A guided vehicle of 1.9 t may touch a person at 0.25 m/s. This part goes across each end, and has to give way until the vehicle stands: 6 mm until a switch strip closes, then up to 70 mm on a slope.

Heights are from the floor, widths from the centre line. It is glued to a steel bar, 1,300 × 50 × 8, centred 90 high on a flat frame face. M8 screw tips stand 4 mm out of the bar at ±150 and ±400. The side bumpers' outer faces, 1,560 apart, run into its back plane.

The switch strip and its backing are 100 high and 8 thick together, and stand 37 to 137 high across the whole face and round the corners, glued into the foam. Their cable leaves through the frame at +330, 125 high, in a 10 mm sleeve.

Stay between 25 and 160 high, and within 145 of the frame. 80 a year, dusty floors.

It needs 76 mm of real travel, and solid foam 130 deep would go hard before that. So this is a hollow moulding in self-skinning polyurethane foam, 1,560 wide, 130 deep and 115 high. Ribs 8 mm thick stand 180 mm apart and fold up under a push. Between the wall behind the switch and the back wall there are 96 mm of air. The roof has to fold too, and doubled up it fills 24 of them. The 72 left only just cover the 70 that follow once the switch has closed, so press the first moulding that far before more are made.

Every hollow opens downward: chambers, switch slot, bar recess and screw pockets. One core can form them all in a shut mould, and dust drops out. A roof closes the top, 12 mm thick over the chambers and 8 over the switch.

The switch slot lies 6 mm behind the face and follows the R60 corners, so a push there also reaches the strip. The bar sits in a recess 8 mm deep, with 6 mm of foam in front of it. A 10 mm slot takes the cable from strip to frame. Outer edges are rounded 8 mm.

The part in CadQuery (millimetres):

```python
"""End bumper. z = 0 on its underside, 30 above the floor; y = 0 on the frame's face."""

import cadquery as cq

BUMPER_Z, BUMPER_H, BUMPER_END, BUMPER_SIDE, BUMPER_R, BUMPER_EDGE = 30, 115, 130, 60, 60, 8
CARRIER_H, CARRIER_T, CARRIER_Z = 50, 8, 90
END_CARRIER_L = 1300
END_BOLTS = (-400, -150, 150, 400)
SWITCH_INSET, SWITCH_T, SWITCH_H, SWITCH_Z = 6, 6, 100, 37  # switch strips behind the whole flat of the face, so that no push passes them by
BACKING_T, STRIP_BACK = 2, SWITCH_INSET + SWITCH_T  # a firm backing, on which a strip switches after 3 to 6 of travel
FOAM_WALL, FOAM_RIB, FOAM_ROOF, CHAMBERS = 6, 8, 12, 8  # each length is hollow and folds up on a leg
END_LEAD = 330
LEAD_HOLE = 10
FRAME_X = 720


def bumper_block(inset, height, y_back=0):
    """Block that lies inset from the bumper's face and ends at y_back."""
    x, y = FRAME_X + BUMPER_SIDE - inset, BUMPER_END - inset
    return (
        cq.Workplane("XY")
        .polyline([(-x, y_back), (-x, -y), (x, -y), (x, y_back)])
        .close()
        .extrude(height)
        .edges("|Z")
        .edges("<Y")
        .fillet(BUMPER_R - inset)
    )


back = CARRIER_T + FOAM_WALL
top = CARRIER_Z + CARRIER_H / 2 - BUMPER_Z
chamber_h = BUMPER_H - FOAM_ROOF

foam = bumper_block(0, BUMPER_H).faces("|Z").edges("not >Y").fillet(BUMPER_EDGE)

# slot for the switch strips and their backing, open below
slot_h = SWITCH_Z + SWITCH_H - BUMPER_Z
slot = bumper_block(SWITCH_INSET, slot_h).cut(bumper_block(STRIP_BACK + BACKING_T, slot_h))

# chambers between thin ribs, open below
ribs = (
    cq.Workplane("XY")
    .rarray(2 * FRAME_X / CHAMBERS, 1, CHAMBERS - 1, 1)
    .rect(FOAM_RIB, 2 * BUMPER_END)
    .extrude(chamber_h)
)
chambers = (
    bumper_block(STRIP_BACK + BACKING_T + FOAM_WALL, chamber_h, -1.5 * FOAM_RIB / 2)
    .cut(cq.Workplane("XY").rect(2 * (FRAME_X + back), 2 * back).extrude(chamber_h))
    .cut(ribs)
)

carrier = cq.Workplane("XY").rect(END_CARRIER_L, 2 * CARRIER_T).extrude(top)

# room for the bolts' tips
bolts = (
    cq.Workplane("XY")
    .pushPoints([(x, 0) for x in END_BOLTS])
    .rect(14, 2 * back)
    .extrude(top - 15)
)

lead = (
    cq.Workplane("XY")
    .center(END_LEAD, 0)
    .rect(LEAD_HOLE, 2 * (BUMPER_END - STRIP_BACK - BACKING_T))
    .extrude(chamber_h)
)

result = foam.cut(slot).cut(chambers).cut(carrier).cut(bolts).cut(lead)
```
